A sheet-metal side cover on a wafer pre-aligner needs a thread for its lower screw, and something firm behind it there. Design the piece that provides both; we use one per unit, 300 a year.

Measure from the middle of the base plate's right edge, on its upper face; y runs rearward. The cover's inner face stands upright over that edge. Its M4 screw comes in at y 0, 10.5 mm up, and its sheet is 1.2 mm thick. The base plate offers M4 threads 9 mm inward, at y -60 and 60.

The slide's base lies on the same plate, 8 mm thick. Its edge is 23 mm inward, but an ear 18 mm wide, centred on y -31, comes out to 11.5 mm from the edge.

The load is the screw's own pull and a hand leaning on the cover. The place is dry, inside the box.

The thread has to lie level while the fixing screws go down, so an angle does the job. I laser-cut it from 2 mm DC01, bend it once and nickel-plate it. The foot is 15 mm wide and the leg 18 mm high. At 136 mm it reaches 8 mm past each of the base's threads, and the leg backs the cover over that length.

Tapped straight into the leg, an M4 thread would have 2 / 0.7 = 2.9 turns. I cut a 5.4 mm hole instead, for a clinch nut 2.9 mm long over its shank, which gives 4.1 turns.

The foot would run into the slide base's ear, which ends 11.5 mm from the edge. A notch 24 mm long and 5 mm deep takes the foot back to 10 mm there. That leaves 1.5 mm in front of the ear and 3 mm on either side.

The foot's holes are 4.5 mm, so the angle can be set 0.25 mm in or out to meet the cover.

The part in OpenSCAD (millimetres):

```openscad
// Right cover rail.

$fn = 96;
eps = 0.01;

CLEAR_4 = 4.5;  // clearance hole for M4
CLINCH_4 = 5.4;  // shank of an M4 clinch nut
BASE_T = 10;
TOP_Z = 165;
TOP_T = 5;  // thickness of the box's top plate
UNDER_TOP = TOP_Z - TOP_T;
BRACKET_T = 2;
COVER_SCREW_Z = [20.5, 152.5];
OVER_BASE = COVER_SCREW_Z[0] - BASE_T;
UNDER_PLATE = UNDER_TOP - COVER_SCREW_Z[1];
// the angle behind the cover
ANGLE_FOOT = 15;
ANGLE_LEG = OVER_BASE + UNDER_PLATE;
ANGLE_HOLE = 9;
ANGLE_END = 8;
RIGHT_RAIL_Y = [-60, 60];
STAGE_EAR_W = 18;
BOARD_POST_Y = -31;

function arc(c, r, from, to, steps = 24) =
    [for (i = [0 : steps]) let (a = from + (to - from) * i / steps) c + r * [cos(a), sin(a)]];

// The section of a sheet with one bend, its heel at the origin; the bend has an inside radius of t.
module folded(foot, leg, t) {
    c = [-2 * t, 2 * t];
    polygon(concat(
        [[-foot, 0]],
        arc(c, 2 * t, -90, 0),
        [[0, leg], [-t, leg]],
        arc(c, t, 0, -90),
        [[-foot, t]]
    ));
}

// An angle behind a cover, with a hole for the clinch nut of the cover's screw. Origin on its heel, under that screw.
module cover_angle(length, feet) {
    difference() {
        translate([0, length[1], 0])
            rotate([90, 0, 0])
                linear_extrude(length[1] - length[0])
                    folded(ANGLE_FOOT, ANGLE_LEG, BRACKET_T);
        for (y = feet)
            translate([-ANGLE_HOLE, y, -eps])
                cylinder(d = CLEAR_4, h = BRACKET_T + 2 * eps);
        translate([eps, 0, OVER_BASE])
            rotate([0, -90, 0])
                cylinder(d = CLINCH_4, h = BRACKET_T + 2 * eps);
    }
}

difference() {
    cover_angle([RIGHT_RAIL_Y[0] - ANGLE_END, RIGHT_RAIL_Y[1] + ANGLE_END], RIGHT_RAIL_Y);
    // clears the stage base's ear
    translate([-ANGLE_FOOT - eps, BOARD_POST_Y - (STAGE_EAR_W + 6) / 2, -eps])
        cube([ANGLE_FOOT - ANGLE_HOLE - 1 + eps, STAGE_EAR_W + 6, BRACKET_T + 2 * eps]);
}
```
